- Job: hides the action behind an accordion's metal grille and keeps dust out, while air passes both ways.
- It lies against the grille's inner face: a nose of 29 mm radius turning through 84°, then a flat slope.
- Datum: the line where nose meets slope, at mid-width.
- Slope openings run from 1.5 to 120.5 mm up the slope and 125.5 mm to each side.
- Nose slots run from 8 to 34 mm before the datum and 111.5 mm to each side.
- Room: the grille ends 137 mm up the slope. Case ledges stand 127 mm to each side. The front wall ends 0.8 mm before the nose begins.
- Load: moving air and an occasional fingertip.
- 3,000 a year.

The part must cover every opening yet stay off the ledges, because the grille has to sit flat on them. Thin open cloth, 0.3 mm thick, lets the air through and follows the nose.

The surface curves in one direction only, so it unrolls to a plain rectangle of about 178 x 253 mm. A steel-rule die cuts it flat, and it is creased over a form before being glued to the grille.

Its half width of 126.5 mm leaves 0.5 mm to each ledge and covers the outermost openings by 1 mm. That is a narrow glue line, so the metal between the openings must carry glue too. Up the slope it ends at 135.3 mm, nearly 15 mm past the last opening. At the front it starts 0.2 mm clear of the wall.

The part in CadQuery (millimetres):

```python
"""Grille mesh.

The origin is the case's: x runs outward from its bellows edge, y to the back from mid-depth, z along the width from its middle.
The brief's datum, where nose meets slope, is at x 77.6, y -69.0, z 0.
"""

from math import cos, radians, sin, tan
import cadquery as cq

HEIGHT, DEPTH = 304, 190
WALL = 12
END = 25
TOP, SIDE = HEIGHT / 2, DEPTH / 2
IN_Y = SIDE - WALL
LEDGE_Z = TOP - END
FIT = 0.2  # gap between the cloth and the front wall
TREBLE_X, FRONT_X, SLOPE, NOSE_R = 92, 48, 6, 29
COVER = 15
COVER_Y = IN_Y - COVER
NOSE_X = TREBLE_X - (COVER_Y + SIDE - NOSE_R) * tan(radians(SLOPE)) - NOSE_R / cos(radians(SLOPE))
MESH = 0.3
GRILLE_SLOPE = (COVER_Y + SIDE - NOSE_R + NOSE_R * sin(radians(SLOPE))) / cos(radians(SLOPE)) - 0.5


def on_slope(s, out=0):
    """The point (x, y) on the sloping face, s up from the nose, standing out from the case."""
    a = radians(SLOPE)
    return (
        NOSE_X + (NOSE_R + out) * cos(a) + s * sin(a),
        NOSE_R - SIDE - (NOSE_R + out) * sin(a) + s * cos(a),
    )


inside = -MESH
start = FRONT_X + FIT
end = GRILLE_SLOPE - 2
half = LEDGE_Z - 0.5

result = (
    cq.Workplane("XY")
    .moveTo(start, -SIDE)
    .lineTo(NOSE_X, -SIDE)
    .tangentArcPoint(on_slope(0), relative=False)
    .lineTo(*on_slope(end))
    .lineTo(*on_slope(end, inside))
    .lineTo(*on_slope(0, inside))
    .tangentArcPoint((NOSE_X, -SIDE - inside), relative=False)
    .lineTo(start, -SIDE - inside)
    .close()
    .extrude(half, both=True)
)
```
